The rear of a painted steel tray in a motor drive faces bare copper bars, 13.5 mm away and at up to 800 V. An insulating layer must cover it in case a bar, screw or lead comes closer. One per drive, 2,000 a year.

Datum: x from the middle of the tray, z up the drive.

- The flat rear face spans x ±209; its lower edge, at z 246 between three narrow tongues, must be covered too.
- Hexagon pillars touch the face at x ±200 and reach in to x ±194.2.
- Grommets along the top reach down to z 473.5.
- Three rivet heads, 8 mm across, stand proud at x -31.5, z 290, 365 and 455.
- Nuts, 8 mm across, stand proud at x -66.5 and -198.5, z 284.5 and 434.5.
- Two more such nuts sit on tongues, at x -64.5 and -202, z 235.5.
- Air up to about 60 °C.
- It is applied by hand before the tray goes in.

Paint alone is no dependable insulation, so a sheet of polyester film, 0.5 mm thick, is stuck over the steel. It keeps its shape at 60 °C, and at this thickness an edge can stand free without curling.

The sheet spans x ±192 and z 242 to 471. That keeps it about 2 mm from the pillars and the grommets. Above and beside it, and on the tongues below it, the painted steel relies on the 13.5 mm of air. At the bottom it hangs 4 mm past the tray's edge, so the cut steel between the tongues is screened as well.

Five holes of 10 mm clear the rivet heads and the two nuts at x -66.5 by 1 mm all round; film stretched over them would lift. The other nuts lie beyond the sheet's edges and need none. Metal in the holes stays bare: the rivet heads stand 1.3 mm proud, which leaves 12.2 mm of air to the bars. The screws in the nuts stand 3.5 mm proud, but 5 mm to the side of the nearest bar, which leaves them 11 mm. Corners are rounded 3 mm against peeling. A steel-rule die cuts outline and holes together, so they always agree.

The part in CadQuery (millimetres):

```python
"""Tray liner, drawn flat: Y is the brief's z, and the upper face, at Z 0.5, sticks to the tray."""

import cadquery as cq


def grid(xs, ys):
    return [(x, y) for y in ys for x in xs]


def around(centres, offsets):
    return [(x + u, y + v) for x, y in centres for u, v in offsets]


FILM_T = 0.5  # polyester insulation
POST_X = -31.5
LINER_X, LINER_Z = 192, (242, 471)
POST_RIVETS = grid([POST_X], (290, 365, 455))
CONTROL_X = -138.5
CONTROL_Z = 354.5
HOUSING_SCREWS = grid((-60, 72), (-70, 80))

TRAY_M4 = around([(CONTROL_X, CONTROL_Z)], HOUSING_SCREWS)

liner = (
    cq.Workplane("XY")
    .moveTo(0, sum(LINER_Z) / 2)
    .rect(2 * LINER_X, LINER_Z[1] - LINER_Z[0])
    .extrude(FILM_T)
    .edges("|Z")
    .fillet(3)
    .faces(">Z")
    .workplane(origin=(0, 0, 0))
    .pushPoints(POST_RIVETS + TRAY_M4)
    .hole(10)
)

result = liner
```
